This is the front outer cover of a pool cleaner, and it passes the lifting load to the chassis. Datum: pool floor under the machine's centre; x across, y rearward, z up, in mm.
- Chassis posts at (±169, -112, 168) and (±152, -159, 162), with 3.9 mm screws from below; a bulkhead at y = -149 closes against its inside.
- Handle on top, on a deck sloping 9° down to the front: screws at (±124, -123, 218) and (±113, -139, 215.5), 3.6 mm pins midway between. Lift: 150 N at about y = -190, with room for a hand.
- Rear cover behind a plane through y = -94, z = 149, leaning 16° forward; tie screws at (±136, -102, 199).
- Lid latch: a hook 26 wide pulls up at y = -126, z = 214. Ahead of it a tongue 67 wide hangs down to z = 198; both swing back by up to 5 to let go.
- Basket lifts out behind y = -114.5.
- Tracks fill x = ±149 to ±196, up to z = 140, and round down at radius 70 ahead of y = -143.
- Upright cable sleeve, 19 across, at (-130, -190).
- Sun, chlorine; 60,000 a year.

The cover faces sun and carries a hand load, so it's moulded in ASA with 2.5 mm walls. A rounded hollow for the hand reaches back to about y = -135 under the handle.

The 150 N passes through four handle screws into the deck, and through four hollow-post screws into the chassis, 37.5 N each on average. But the hand pulls at about y = -190, ahead of them all, so the front pairs take most. As the handle tips about its rear end at y = -115, each front handle screw sees about 200 N; as the shell tips about the rear posts, each front post screw sees 150 × 78 / 47 / 2 = 125 N. Some 10 mm of thread in ASA holds over 1 kN. The deck has flat seats for the handle screws' heads, since they enter from below. Bosses hang from the shell down to the posts, with pilots 14.5 mm deep.

At the latch, a pocket in front and a blind slot behind leave a bar about 4 mm deep and 3 mm high for the hook. One slide forms that pocket, another the outlined badge field on the front.

A tongue laps 5 mm behind the rear cover's edge, and two gusseted brackets reach under its tie bosses. The lower edge climbs to z = 148 over the tracks, and a groove takes the cable sleeve.

CAD program (CadQuery, mm):

```python
"""Front shell."""

import math
import cadquery as cq

WALL = 2.5
COVE = 1.2
DRAFT = 1
FAR = 600
UP, DOWN = (0, 0, 1), (0, 0, -1)
SIDES = (1, -1)  # left, right
BIG_PILOT = 3.1
BIG_HOLE = 4.3
BIG_BOSS = 8.4
LID_TILT, LID_Z = 9, 231.5
LID = cq.Plane((0, 0, LID_Z), xDir=(1, 0, 0), normal=(0, -math.sin(math.radians(LID_TILT)), math.cos(math.radians(LID_TILT))))
WAIST_Y = -20
AFT = 90
SHELL_ROWS = [
    (84, 0, 191.5, -200, 195, 7.5, 5.6),
    (120, 0, 190.5, -198.5, 194, 6.8, 5.2),
    (150, 1, 189, -196.5, 192.5, 5.6, 4.6),
    (177, 3, 185.5, -195, 188, 4.5, 4.2),
    (203, 5.5, 172, -193.5, 178, 3.4, 3.9),
    (LID_Z, LID_TILT, 160.5, -192, 161, 2.45, 3.5),
]
FRONT_HEM = [(0, 90), (112, 90), (176, 148), (FAR / 2, 148)]
SEAM = cq.Plane((0, -94, 149), xDir=(1, 0, 0), normal=(0, math.cos(math.radians(16)), math.sin(math.radians(16))))
SCOOP_X, SCOOP_Y, SCOOP_Z, SCOOP_R, SCOOP_BLEND = 53, -199, 133, 62, 12
WELL_X, WELL_FRONT, WELL_REAR, CATCH_Y = 118, -115.4, 134, -128.8
BADGE, BADGE_BACK = [(59, 131), (54, 120.5), (38, 114), (0, 111.5)], -183
RING_FROM = 6
GAP = 0.3
SHELL_GAP = 0.15  # between the tongue and the rear shell
SEAM_LAP, TONGUE_Z, SEAM_TIES = 5, 153, [(s * 136, -102, 199) for s in SIDES]  # a tongue and two screws join the shells
CATCH_Z, CATCH_TO, HOOK_X, HOOK_ROOM = 214.4, -124.6, 13, -117.6  # the bar that the latch hooks under, and the slot behind it
HANDLE_SCREWS = [(s * x, v) for s in SIDES for x, v in ((124, -124), (113, -140))]
HANDLE_PINS = [(s * 118.5, -132) for s in SIDES]
LATCH_X = 33.5
FRONT_TOWERS = [(s * x, y, z) for s in SIDES for x, y, z in ((169, -112, 168), (152, -159, 162))]  # screwed from below, before the wheels and tracks go on
RELIEF_AT = (-130, -190, 136)
RELIEF_D = 19
RELIEF_FOOT = cq.Plane((0, -176, 141), xDir=(1, 0, 0), normal=(0, -math.cos(math.radians(40)), math.sin(math.radians(40))))  # the thick wall behind it ties the shell's hem, and runs out on this slant


def sin(a):
    return math.sin(math.radians(a))


def cos(a):
    return math.cos(math.radians(a))


def tan(a):
    return math.tan(math.radians(a))


def block(x0, x1, y0, y1, z0, z1):
    return cq.Solid.makeBox(x1 - x0, y1 - y0, z1 - z0, cq.Vector(x0, y0, z0))


def above(plane, height=0):
    """All that lies beyond a plane."""
    return block(-FAR, FAR, -FAR, FAR, height, FAR).moved(cq.Location(plane))


def below(plane, height=0):
    return block(-FAR, FAR, -FAR, FAR, -FAR, height).moved(cq.Location(plane))


def peg(at, d, h, way=UP, draft=DRAFT):
    """A round boss or hole, d across where it starts, that narrows by its draft."""
    at, way = cq.Vector(at), cq.Vector(way)
    if draft:
        return cq.Solid.makeCone(d / 2, d / 2 - h * tan(draft), h, at, way)
    return cq.Solid.makeCylinder(d / 2, h, at, way)


def pilot(at, d, h, way=UP):
    """The cored hole for a thread-forming screw."""
    return peg(at, d + 0.1, h, way, 0.65)


def polygon(points):
    return cq.Wire.makePolygon([cq.Vector(*p) for p in points], close=True)


def ruled(*outlines):
    """A drafted solid through outlines, each a wire or the corners of a polygon."""
    return cq.Solid.makeLoft([o if isinstance(o, cq.Wire) else polygon(o) for o in outlines], True)


def rib(x0, x1, y0, y1, z0, z1, draft=DRAFT):
    """A drafted rib with its root at z0."""
    d = abs(z1 - z0) * tan(draft)
    return ruled([(x0, y0, z0), (x1, y0, z0), (x1, y1, z0), (x0, y1, z0)], [(x0 + d, y0 + d, z1), (x1 - d, y0 + d, z1), (x1 - d, y1 - d, z1), (x0 + d, y1 - d, z1)])


def rounded(x0, x1, y0, y1, r, z):
    """The outline of a rectangle with round corners."""
    outline = polygon([(x0, y0, z), (x1, y0, z), (x1, y1, z), (x0, y1, z)])
    return outline.fillet2D(r, outline.Vertices())


def row_at(rows, s):
    """The sizes at height s, on a smooth curve through the rows."""
    def slope(k):
        a, b = rows[max(k - 1, 0)], rows[min(k + 1, len(rows) - 1)]
        return [(v - u) / (b[0] - a[0]) for u, v in zip(a, b)]
    if not rows[0][0] < s < rows[-1][0]:
        k = 0 if s <= rows[0][0] else len(rows) - 1
        return [u + p * (s - rows[k][0]) for u, p in zip(rows[k], slope(k))]
    k = sum(r[0] <= s for r in rows) - 1
    h = rows[k + 1][0] - rows[k][0]
    t = (s - rows[k][0]) / h
    return [(1 + 2 * t) * (1 - t) ** 2 * a + t * (1 - t) ** 2 * h * p + t * t * (3 - 2 * t) * b + t * t * (t - 1) * h * q
            for a, b, p, q in zip(rows[k], rows[k + 1], slope(k), slope(k + 1))]


def skin_point(rows, s, angle):
    z, tilt, half, front, rear, n_front, n_rear = row_at(rows, s)
    c, e = cos(angle), sin(angle)
    n, reach = (n_front, WAIST_Y - front) if e < 0 else (n_rear, rear - WAIST_Y)
    k = (abs(c) ** n + abs(e) ** n) ** (-1 / n)
    y = WAIST_Y + reach * e * k
    return cq.Vector(half * c * k, y, z + tan(tilt) * y)


def skin_section(rows, s, inset, start, count=40):
    """The flat outline at height s of the surface that lies inset under the skin."""
    z, tilt = row_at(rows, s)[:2]
    points = []
    for k in range(count):
        angle, t = start + 360 * k / count, s
        for _ in range(6 if inset else 1):
            across = skin_point(rows, t, angle + 0.5) - skin_point(rows, t, angle - 0.5)
            rising = skin_point(rows, t + 1.5, angle) - skin_point(rows, t - 1.5, angle)
            p = skin_point(rows, t, angle) - across.cross(rising).normalized() * inset
            t -= p.z - z - tan(tilt) * p.y
        points.append(cq.Vector(p.x, p.y, z + tan(tilt) * p.y))
    return cq.Wire.assembleEdges([cq.Edge.makeSpline(points, periodic=True, parameters=list(range(count + 1)))])


def shell_skin(inset=0):
    return cq.Workplane(obj=cq.Solid.makeLoft([skin_section(SHELL_ROWS, s, inset, AFT) for s in range(82, 245, 18)]))


def under_hem(hem):
    """All below a shell's lower edge, which rises over the tracks."""
    return (
        cq.Workplane("XZ", origin=(0, FAR / 2, 0))
        .polyline([*hem[1:], (FAR / 2, 0), (-FAR / 2, 0), *[(-x, z) for x, z in hem[:0:-1]]])
        .close()
        .extrude(FAR)
        .edges("|Y")
        .filter(lambda e: abs(e.Center().x) < FAR / 2 - 1)
        .fillet(28)
    )


def scoop(grow):
    """The hollow for the hand, under the carrying handle."""
    def outline(r, z):
        return rounded(-SCOOP_X - r, SCOOP_X + r, SCOOP_Y - r - 60, SCOOP_Y + r, r, z)
    hollow = ruled(outline(SCOOP_R + grow, SCOOP_Z - grow), outline(SCOOP_R + grow + 5, SCOOP_Z + 110))
    return cq.Workplane(obj=hollow).faces("<Z").edges().fillet(SCOOP_R - 4 + grow)


def relief_groove(grow, start):
    x, y, _ = RELIEF_AT
    r = RELIEF_D / 2 + 1 + grow
    return cq.Workplane(obj=ruled(rounded(x - r, x + r, y - 50, y + r, r - 0.5, start), rounded(x - r - 1.5, x + r + 1.5, y - 51.5, y + r + 1.5, r + 1, 215)))


def well():
    """The opening through which the basket is lifted."""
    return (
        cq.Workplane("XY", origin=(0, (WELL_FRONT + WELL_REAR) / 2, 200))
        .rect(2 * WELL_X, WELL_REAR - WELL_FRONT)
        .extrude(90)
        .edges("|Z")
        .fillet(16)
    )


def front_body(inset):
    body = shell_skin(inset).cut(scoop(inset))
    skin = max(body.faces().vals(), key=lambda f: f.Area())
    rim = [e for e in skin.Edges() if e.positionAt(0.5).y < -140 and 100 < e.positionAt(0.5).z < 215]
    body = body.newObject(rim).fillet(SCOOP_BLEND - inset)
    groove = relief_groove(1.4 * inset, 110).intersect(above(RELIEF_FOOT)) if inset else relief_groove(0, 70)
    return body.cut(above(LID, RING_FROM - inset)).cut(groove)


def latch_notch(grow=0.0):
    """The pocket behind the latch's tongue, open to the front; with grow, its walls."""
    def outline(y, less):
        half, foot = LATCH_X + 1.4 + grow - less, 196 - grow + less
        section = polygon([(-half, y, foot), (half, y, foot), (half + 0.8, y, 240), (-half - 0.8, y, 240)])
        return section.fillet2D(10 + grow, [v for v in section.Vertices() if v.Center().z < 220])
    return cq.Workplane(obj=ruled(outline(-150, -0.3), outline(CATCH_TO + grow, 0.15)))


def catch_bar():
    """What the pocket leaves of the deck: the latch hooks under it."""
    return block(-50, 50, CATCH_Y, CATCH_TO + 1, CATCH_Z, 245)


def hook_slot(grow=0.0):
    """The blind slot in the deck into which the latch's hook goes."""
    return rib(-HOOK_X - 1.2 - grow, HOOK_X + 1.2 + grow, CATCH_TO - 0.35 - grow, HOOK_ROOM + 0.1 + grow, 224, 207 - grow, 0.6)


def seam_tongue():
    """Laps behind the rear shell's edge, from z = 153 up toward the deck."""
    lap = shell_skin(WALL + SHELL_GAP).intersect(below(SEAM, SEAM_LAP)).intersect(below(LID, -5))
    root = shell_skin(WALL - 0.6).intersect(below(SEAM, -GAP / 2)).intersect(below(LID, RING_FROM - 1))
    inner = shell_skin(WALL + 1.6)
    root, lap = (
        part.intersect(above(SEAM, -2.5)).intersect(block(-FAR, FAR, -FAR, FAR, TONGUE_Z, FAR)).cut(inner)
        for part in (root, lap)
    )
    return root.add(lap)


def tie_room(at):
    x, y, z = at
    return rib(x - 5.4, x + 5.4, y - 9.6, y + 20, 225, z, 0.7)


def tie_bracket(at):
    """Hangs from the front shell's edge between two gussets, and reaches under a boss of the rear shell."""
    x, y, z = at
    between = [(-11.8, -WALL - 1), (-12.1, 9), (-14.6, 19), (-35, 19), (-35, -WALL - 1)]
    return (
        cq.Workplane("YZ", origin=(x - 8, 0, 0))
        .polyline([(y - 14, z - WALL), (y + 5.5, z - WALL), (y + 5.3, z + 1), (y - 9.3, z + 10), (y - 11.6, z + 18), (y - 30, z + 18)])
        .close()
        .extrude(16)
        .intersect(cq.Workplane(obj=rib(x - 7.7, x + 7.7, y - 35, y + 20, z + 20, z - WALL, 0.7)).intersect(shell_skin(WALL / 2)))
        .cut(tie_room(at))
        .cut(peg(at, BIG_HOLE, WALL, DOWN, 0))
        .cut(ruled(*([(x + s * (5.3 - dz * tan(DRAFT)), y + dy, z + dz) for dy, dz in between] for s in SIDES)))
    )


def badge_outline(inset):
    """The badge field, which laps over the edge of the scoop."""
    side = [(x * (1 - inset / 59), z + inset * (131 - z) / 19.5) for x, z in BADGE]
    points = side + [(-x, z) for x, z in side[-2::-1]]
    return (
        cq.Workplane("XZ", origin=(0, -215, 0))
        .spline(points)
        .lineTo(points[-1][0], 145)
        .lineTo(points[0][0], 145)
        .close()
        .extrude(-(BADGE_BACK + 215 - inset))
    )


def shell_boss(x, y, z):
    """A boss from the chassis up to the shell; the shell's room cuts it to length."""
    return peg((x, y, z), BIG_BOSS - 0.6, 60, draft=-0.65)


def deck_hole(x, v, d):
    return peg(LID.toWorldCoords((x, v, RING_FROM - 1.2)) - cq.Vector(0, 0, 3), d, 6, draft=0)


room = (
    front_body(WALL)
    .edges()
    .filter(lambda e: abs(LID.toLocalCoords(e.positionAt(0.5)).z - (RING_FROM - WALL)) < 0.05)
    .fillet(COVE)
)
for at in FRONT_TOWERS:
    room = room.cut(shell_boss(*at))
room = room.cut(latch_notch(2)).cut(hook_slot(2))

shell = (
    front_body(0)
    .cut(above(SEAM, -GAP / 2))
    .cut(under_hem(FRONT_HEM))
    .cut(room)
    .cut(well())
    .cut(latch_notch().cut(catch_bar()))
    .cut(hook_slot())
)
joints = seam_tongue()
for at in SEAM_TIES:
    joints.add(tie_bracket(at))
shell = shell.union(joints)
for at in FRONT_TOWERS:
    shell = shell.cut(pilot(at, BIG_PILOT, 14.5))
for at in HANDLE_SCREWS:
    shell = shell.cut(deck_hole(*at, BIG_HOLE + 0.5))
for at in HANDLE_PINS:
    shell = shell.cut(deck_hole(*at, 4.5))
for x, v in HANDLE_SCREWS:
    shell = shell.cut(peg((x, v, RING_FROM - WALL + 0.1), 7.6, 3, DOWN, -11).moved(cq.Location(LID)))  # flat seats for the screws' heads
shell = shell.cut(badge_outline(0).cut(badge_outline(0.8)).cut(front_body(0.25)))  # outline of the badge field

result = shell
```
